Each pole of an eight-pole servo rotor is built from packs of interlocked sheets, and this sheet ends a pack so that it lies flat and parts from the next one, using the same tool as the rest. Measured from the shaft axis along the pole's centre line, a 5.52 mm rod passes at 28 mm, and the preceding sheet has two tabs, 4 x 3 mm and 0.25 mm proud, at 21 and 34 mm. On either side, 22.5° away, stands a ferrite magnet 8 mm thick and 18.5 mm wide whose inner edge is at 16.2 mm; at 3000 rpm it throws about 0.5 N onto each sheet. The steel shaft has 12.5 mm radius, the stator bore 38.1 mm, and 320,000 sheets are used a year.

One progressive die punches all the pole sheets from 0.5 mm M400-50A; for this one it pierces the two interlocks instead of half-shearing them. The last tabs disappear into the holes, and the next pack finds nothing to hook onto.

The flanks lie along the two magnets with 0.05 mm of play each. A hook 1.2 mm deep under each magnet sets its radius, and a lip of 0.8 mm laps over its outer edge. Half a newton is little for that lip. Facing lips stay 6.5 mm apart, so they do not short the magnet.

The face is rounded to 24 mm, tighter than the rotor's own radius. The gap is therefore 0.6 mm in the middle and about 1.5 mm at the tips, which softens the change from pole to pole. At the root 3 mm of air separates the sheet from the steel shaft. The rod hole is 5.6 mm.

The model, in OpenSCAD:

```openscad
// Pole end sheet.

$fn = 180;

SHEET_T = 0.5;
INTERLOCK = [4, 3];
SHEET_HOLE = 5.6;
POLES = 8;
ROTOR_D = 75;
POLE_FACE_R = 24;
POLE_ROOT = 14.7;
MAGNET_T = 8;
MAGNET_W = 18.5;
MAGNET_R = 16.2;
MAGNET_PLAY = 0.1;
HOOK = 1.2;
POLE_LIP = 0.8;
POLE_INTERLOCKS = [[[21, 0], 0], [[34, 0], 0]];  // place, heading
ROD_CIRCLE = 56;

function unit(v) = v / norm(v);

// The points that replace corner p, between its neighbours a and b, by an arc of radius r.
function rounded(a, p, b, r) =
    let (
        u = unit(a - p),
        v = unit(b - p),
        half = acos(u * v) / 2,
        centre = p + unit(u + v) * r / sin(half),
        from = p + u * r / tan(half) - centre,
        start = atan2(from[1], from[0]),
        sweep = sign(cross(p - a, b - p)) * (180 - 2 * half),
        steps = ceil($fn * abs(sweep) / 360)
    )
    [for (i = [0:steps]) centre + r * [cos(start + sweep * i / steps), sin(start + sweep * i / steps)]];

// A face through corners [u, v, radius]; radius 0 leaves a corner sharp.
module outline(corners) {
    n = len(corners);
    xy = [for (c = corners) [c[0], c[1]]];
    polygon([
        for (i = [0:n - 1])
            each corners[i][2] > 0
                ? rounded(xy[(i + n - 1) % n], xy[i], xy[(i + 1) % n], corners[i][2])
                : [xy[i]]
    ]);
}

module interlock_faces(places) {
    for (p = places)
        translate(p[0]) rotate(p[1]) square(INTERLOCK, center = true);
}

// A corner of a pole sheet, measured along and across the magnet next to it.
function beside_magnet(along, across, radius = 0) =
    let (turn = 180 / POLES)
    [along * cos(turn) + across * sin(turn), along * sin(turn) - across * cos(turn), radius];

// The corners of a pole sheet: a bulged face, two flanks for the magnets, a hook under each magnet and a lip over it.
function pole_outline() =
    let (
        flank = (MAGNET_T + MAGNET_PLAY) / 2,
        hook = MAGNET_R - MAGNET_PLAY / 2,
        lip = MAGNET_R + MAGNET_W + MAGNET_PLAY / 2,
        slope = 22,
        apex = ROTOR_D / 2 + POLE_FACE_R * (1 / cos(slope) - 1),
        p0 = beside_magnet(0, flank - POLE_LIP),
        p1 = beside_magnet(1, flank - POLE_LIP),
        tip = (apex - p0[0] - p0[1] * tan(slope)) / (p1[0] - p0[0] + (p1[1] - p0[1]) * tan(slope)),
        side = [
            beside_magnet(tip, flank - POLE_LIP, 0.5),
            beside_magnet(lip, flank - POLE_LIP, 0.2),
            beside_magnet(lip, flank),
            beside_magnet(hook, flank),
            beside_magnet(hook, flank - HOOK, 0.3),
            beside_magnet(POLE_ROOT + 0.5, flank - HOOK, 0.3)
        ]
    )
    [
        [apex, 0, POLE_FACE_R],
        each side,
        [POLE_ROOT + 0.8, 0, 12],
        for (i = [len(side) - 1:-1:0]) [side[i][0], -side[i][1], side[i][2]]
    ];

linear_extrude(SHEET_T)
    difference() {
        outline(pole_outline());
        translate([ROD_CIRCLE / 2, 0]) circle(d = SHEET_HOLE);
        interlock_faces(POLE_INTERLOCKS);
    }
```
